- Job: hold a cable-chain tray off the outer face of a steel machine wall.
- Datum: x outward from the wall's face, z from the floor.
- Wall: upright up to z = 1,200; above that it leans away, 105 back over a rise of 290.
- A belt 12 proud runs along the wall up to z = 905. Stay above it.
- Tray: 220 wide, its middle at x = 120, its underside at z = 1,269. Support its full width.
- Brackets stand 1,350 apart, so each carries about 23 kg of steel tray (a channel 220 x 80 x 6) and 20 kg of loaded chain; allow 1 kN more for a foot on the tray.
- Indoors, with coolant splash.
- 30 a year.

A flat gusset does this without a bend: 15 mm S235, laser-cut and stood on edge against the wall. Its top is 230 long, level with the tray's underside, and ends flush with the tray's outer edge.

It reaches down to z = 960. That leaves 55 above the belt for the weld and gives 240 of height against the upright part of the wall. Above z = 1,200 the wall leans away, so I count nothing there. With tray, chain and foot, 1.42 kN, at the very tip, the root sees 1,420 x 230 / (15 x 240² / 6) = 2.3 MPa. Strength is no issue; the thickness keeps the plate from bending sideways when the chain drags along the tray.

The lower edge slopes from 40 wide at the foot to 50 high at the tip, which removes metal that carries nothing and keeps the corner out of the way.

CAD program (OpenSCAD, mm):

```openscad
// Tray bracket, drawn flat: x outward from the wall's face, y up from the floor (the brief's z), z through the plate.

$fn = 96;

EDGE_BREAK = 0.3;
WALL_OUT = 3070;
RIB_T = 15;
X_CHAIN = [170, 70, 250, 125];
X_CHAIN_X = 3190;
X_CHAIN_HIGH = 1810;
TRAY = [220, 80, 6];
X_TRAY_Z = X_CHAIN_HIGH - 2 * X_CHAIN[2] - X_CHAIN[1] / 2;

wall = WALL_OUT;
low = 960;
high = X_TRAY_Z - TRAY[2];

reach = X_CHAIN_X + TRAY[0] / 2 - wall;

// A convex plate with the edges on both faces chamfered.
module broken_plate(t) {
    hull() {
        translate([0, 0, EDGE_BREAK])
            linear_extrude(t - 2 * EDGE_BREAK)
                children();
        linear_extrude(t)
            offset(delta = -EDGE_BREAK)
                children();
    }
}

module bracket() {
    broken_plate(RIB_T)
        polygon([[0, low], [40, low], [reach, high - 50], [reach, high], [0, high]]);
}

bracket();
```
